The hollow arm of a small quadcopter is open underneath, and this lid shuts in the motor's two 0.7 mm leads, flush with the arm. Measured along the arm from its hinge axis (x) and up from its underside (z), the channel is 6.4 mm wide to x 18, 8.2 at x 27 and 8.6 at x 45; the arm's lower face lies at z 1.3 as far as a slanted step at x = 16.3 + 0.8y, then falls to 0 within 2.5 mm. A block fills the root to x 5.4, with the leads coming out beside it beyond y 1.8 and running from z 2.45 upward; bosses with 1.1 mm pilot holes end at z 3.76 at x 9.5 and z 2.46 at x 42, a pod cover begins at x 45 and hangs on the lid by two lips at z 1.1, and the yearly number is 600,000.

The lid carries little load, so its job is to fit and to leave the leads their room. It is an ABS moulding 1.1 mm thick, with 0.1 mm of play to the channel's walls. Its underside follows the arm's slanted step, and the mould's parting steps with it.

At the neck its inner face lies at z 2.4, just under the leads. It starts at x 6, clear of the root block, and the corner beyond y 1.8 is cut away to x 7.4 so that the leads can come out.

Two 1.4 mm screws hold it. Their heads are 1.16 mm high and wouldn't sink into a 1.1 mm plate, so each sits in a 4.7 mm tower that meets the arm's boss. That leaves 1.2 mm of plastic under the head, which lies 0.1 mm below the surface. The outer end lies under the pod cover's lips and keeps that cover up.

The part in CadQuery (millimetres):

```python
"""Arm cover A."""

import math
import cadquery as cq

RIB = 0.9
DRAFT = 0.7
PLAY = 0.1
FAR = 200
SMALL_SCREW = dict(high=1.16, clear=1.6, bore=2.9, tower=4.7)
SEAT = 1.2  # plastic under a screw's head
ARM_L = 72
NECK_HALF = 4.7
ARM_FLARE = 0.011
NECK_Z = (1.3, 9.5)
STEP_X, STEP_SKEW, STEP_RAMP = 16.3, 0.8, 2.5
NECK_ROOM = [(18, 3.2), (30, 4.4)]  # x, half width: the neck's walls are thicker than the arm's
ROOT_X = 5.4
LEAD_LANE = 1.8
COVER_T, COVER_SEAM, COVER_SCREWS = 1.1, 45, (9.5, 42)
COVER_ROOT = ROOT_X + 0.6  # the cover ends clear of the arm's block, with room for its gate's stub
POD_TOP = 11.7
LEVELS = (-1, POD_TOP + 1)


def lean(height, draft=DRAFT):
    return height * math.tan(math.radians(draft))


def arm_half(x):
    return NECK_HALF + x * ARM_FLARE


def both_sides(half):
    return [(x, -y) for x, y in half] + half[::-1]


def loft(outlines):
    """A solid between the outlines at the two levels."""
    wires = [
        cq.Wire.makePolygon([cq.Vector(x, y, z) for x, y in points], close=True)
        for points, z in zip(outlines, LEVELS)
    ]
    return cq.Workplane(obj=cq.Solid.makeLoft(wires, True))


def arm_plan(inset, end):
    outlines = []
    for z in LEVELS:
        less = inset + lean(z)
        outlines.append(both_sides([(x, arm_half(x) - less) for x in (COVER_ROOT, end)]))
    return loft(outlines)


def neck_room(inset):
    (x, half), (x1, half1) = NECK_ROOM
    bend = math.atan2(half1 - half, x1 - x)
    outlines = []
    for z in LEVELS:
        less = inset + lean(z - LEVELS[0])
        outlines.append(both_sides([
            (0, half - less),
            (x + less * math.tan(bend / 2), half - less),
            (ARM_L, half + (ARM_L - x) * math.tan(bend) - less / math.cos(bend)),
        ]))
    return loft(outlines)


def stepped_plate():
    """The cover's thickness, over the neck's level, the slanted step and the arm's level."""
    y = -10
    x, neck = STEP_X + y * STEP_SKEW, NECK_Z[0]
    profile = [
        (-FAR, neck),
        (x, neck),
        (x + STEP_RAMP, 0),
        (FAR, 0),
        (FAR, COVER_T),
        (x + 0.5 + STEP_RAMP, COVER_T),
        (x + 0.5, neck + COVER_T),
        (-FAR, neck + COVER_T),
    ]
    wire = cq.Wire.makePolygon([cq.Vector(u, y, v) for u, v in profile], close=True)
    along = cq.Vector(-2 * y * STEP_SKEW, -2 * y, 0)
    return cq.Workplane(obj=cq.Solid.extrudeLinear(wire, [], along))


def screw_tower(x, z0, z1):
    return (
        cq.Workplane("XY", origin=(x, 0, z0))
        .circle(SMALL_SCREW["tower"] / 2)
        .extrude(z1 - z0, taper=DRAFT)
    )


def screw_seat(x, screw, mouth, seat, grip=SEAT):
    """Counterbore from mouth up to the head's seat, and the clearance hole above it."""
    r, clear = screw["bore"] / 2, screw["clear"] / 2
    top = seat + grip + 0.2
    return (
        cq.Workplane("XZ", origin=(x, 0, 0))
        .polyline([(0, mouth), (r + lean(seat - mouth), mouth), (r, seat), (clear, seat), (clear, top), (0, top)])
        .close()
        .revolve(360, (0, 0, 0), (0, 1, 0))
    )


def cover_levels():
    """Each cover screw's x, and the height of the cover's underside there."""
    return list(zip(COVER_SCREWS, (NECK_Z[0], 0)))


def make_arm_cover_a():
    cover = (
        arm_plan(RIB + PLAY, COVER_SEAM - PLAY)
        .intersect(neck_room(PLAY))
        .intersect(stepped_plate())
    )
    for x, level in cover_levels():
        seat = level + SMALL_SCREW["high"] + PLAY
        cover = cover.union(screw_tower(x, level + 0.5, seat + SEAT))
        cover = cover.cut(screw_seat(x, SMALL_SCREW, level - 0.1, seat))
    lead_lane = (
        cq.Workplane("XY", origin=(0, LEAD_LANE, 0))
        .box(ROOT_X + 2, NECK_HALF - LEAD_LANE, NECK_Z[1], centered=False)
    )
    return cover.cut(lead_lane)


result = make_arm_cover_a()
```
